- The foot of a gantry leg: it joins the leg to its guide rail and carries the drive.
- Datum: over the rail's middle, between the two guide blocks, on their top faces; x along the rail, y outward.
- Blocks: 70 wide, at x ±95, each with M8 threads on 45 x 57, 14 deep.
- Rack: top at z -12, foot at z -36. The pinion's axis stands at y 41.5 and must move 1 either way in y to set the mesh.
- Gearbox: flange 124 x 84 x 10, pilot 80, slots for M6 on 104 x 60. The pinion ends 50 below the flange.
- Two M12 x 1 sensors look down at the rack at x -79 and -120, y 77.
- The welded leg stands on top, x -150 to 151, y -50 to 90. One leg has a bracket on its outer edge, M6 at x 100 and 135.
- Load: 4 kN down, 1.8 kN along x at the pinion.
- 24 a year.

The leg is welded to this piece, so it is S235, milled from plate. Gearbox seat and holes come first. The face for the blocks is cut after welding, when the metal has finished moving.

The body is 310 x 140 x 25. Under it a shoulder 4 deep starts at y 35, and both blocks are pushed against it, so they line up without measuring. M8 screws go in from above through 9 deep counterbores, which leaves 16 to clamp and 14 of thread in a 30 screw.

The pinion sets the gearbox's height. It ends 50 below the flange and should stop 1 above the rack's foot, at z -35, so the flange sits at z 15 in a pocket 10 deep. The floor below gives the M6 screws 15 of thread.

The pilot's hole is drawn out 1 each way across the rail. It guides the gearbox while the mesh is set, and leaves 7.5 of metal at the outer edge.

The part in CadQuery (millimetres):

```python
"""Shoe. Both guide blocks lie against its shoulder, and are screwed from above."""

import math
from itertools import product as every
import cadquery as cq

GUIDES = {25: (23, 22, 6, 9, 70, 36, 84, 45, 57, 8), 20: (20, 17.5, 5, 8.5, 44, 30, 77.5, 36, 32, 5)}
RACK = 24
RACK_PITCH_LINE = 22
TOOTH_PITCH = 20 / 3
PINION_TEETH = 24
PINION_R = PINION_TEETH * TOOTH_PITCH / (2 * math.pi)
MESH_SET = 1
GEARBOX_FLANGE = (124, 84, 10)
GEARBOX_HOLES = (104, 60)
GEARBOX_PILOT = 80
X_SWITCH_OFFS = (79, 120)
X_RAIL_Y = 805
X_RACK_BACK = 894
X_BLOCK_X = 95
SHOE_L, SHOE_Y, SHOE_T, SHOE_FLOOR, SHOE_SHOULDER = 310, (-50, 90), 25, 15, (12, 4)
X_PINION_Y = X_RACK_BACK - RACK_PITCH_LINE - PINION_R - X_RAIL_Y
X_SWITCHES, SHOE_EDGE_XS = [(-off, X_RACK_BACK - RACK / 2 - X_RAIL_Y) for off in X_SWITCH_OFFS], (100, 135)
THREADS = {3: (0.5, 2.5, 3.4, 6.5, 2.5), 4: (0.7, 3.3, 4.5, 8, 3), 5: (0.8, 4.2, 5.5, 9.5, 4), 6: (1, 5, 6.6, 11, 5), 8: (1.25, 6.8, 9, 14, 6),
    10: (1.5, 8.5, 11, 18, 8), 12: (1, 11, 13, 20, 10), 20: (2.5, 17.5, 22, 33, 17)}
SIDES = (-1, 1)


def corners(a, b, at=(0, 0)):
    return [(at[0] + s * a / 2, at[1] + t * b / 2) for s, t in every(SIDES, SIDES)]


def row(values, across=0):
    return [(v, across) for v in values]


def tap(body, plane, points, thread, depth):
    """Blind tapped holes: the drill runs on past the thread."""
    pitch, core = THREADS[thread][:2]
    body = body.copyWorkplane(plane).pushPoints(points).circle(thread / 2).cutBlind(depth)
    return body.copyWorkplane(plane).pushPoints(points).circle(core / 2).cutBlind(depth + 2.5 * pitch)


def block_holes(nominal, at=(0, 0)):
    return corners(*GUIDES[nominal][7:9], at)


X_BLOCK_HOLES = [p for s in SIDES for p in block_holes(25, (s * X_BLOCK_X, 0))]
X_GEARBOX_HOLES = corners(*GEARBOX_HOLES, (0, X_PINION_Y))

edge, (width, drop) = GUIDES[25][4] / 2, SHOE_SHOULDER
top = cq.Workplane("XY", origin=(0, 0, SHOE_T))
floor = cq.Workplane("XY", origin=(0, 0, SHOE_FLOOR))

shoe = cq.Workplane("XY", origin=(0, SHOE_Y[0], 0)).box(SHOE_L, SHOE_Y[1] - SHOE_Y[0], SHOE_T, centered=(True, False, False))
shoulder = cq.Workplane("XY", origin=(0, edge, -drop)).box(SHOE_L, width, drop, centered=(True, False, False))
shoe = shoe.union(shoulder)

x, y = GEARBOX_FLANGE[0] / 2 + 1, X_PINION_Y - GEARBOX_FLANGE[1] / 2 - 3
pocket = (
    cq.Workplane("XY", origin=(0, y, SHOE_FLOOR))
    .box(2 * x, SHOE_Y[1] - y, SHOE_T, centered=(True, False, False))
    .edges("|Z and <Y")
    .fillet(10.5)
)
pilot = floor.center(0, X_PINION_Y).slot2D(2 * MESH_SET + GEARBOX_PILOT, GEARBOX_PILOT, 90).extrude(-(SHOE_FLOOR + drop))
shoe = shoe.cut(pocket).cut(pilot)

shoe = shoe.copyWorkplane(floor).pushPoints(X_GEARBOX_HOLES).hole(6, SHOE_FLOOR)
shoe = shoe.copyWorkplane(top).pushPoints(X_SWITCHES).hole(12, SHOE_T)
shoe = shoe.copyWorkplane(top).pushPoints(X_BLOCK_HOLES).cboreHole(THREADS[8][2], THREADS[8][3], 9, SHOE_T + drop)
shoe = tap(shoe, cq.Workplane("XZ", origin=(0, SHOE_Y[1], 0)), row(SHOE_EDGE_XS, SHOE_T / 2), 6, 12)

result = shoe
```
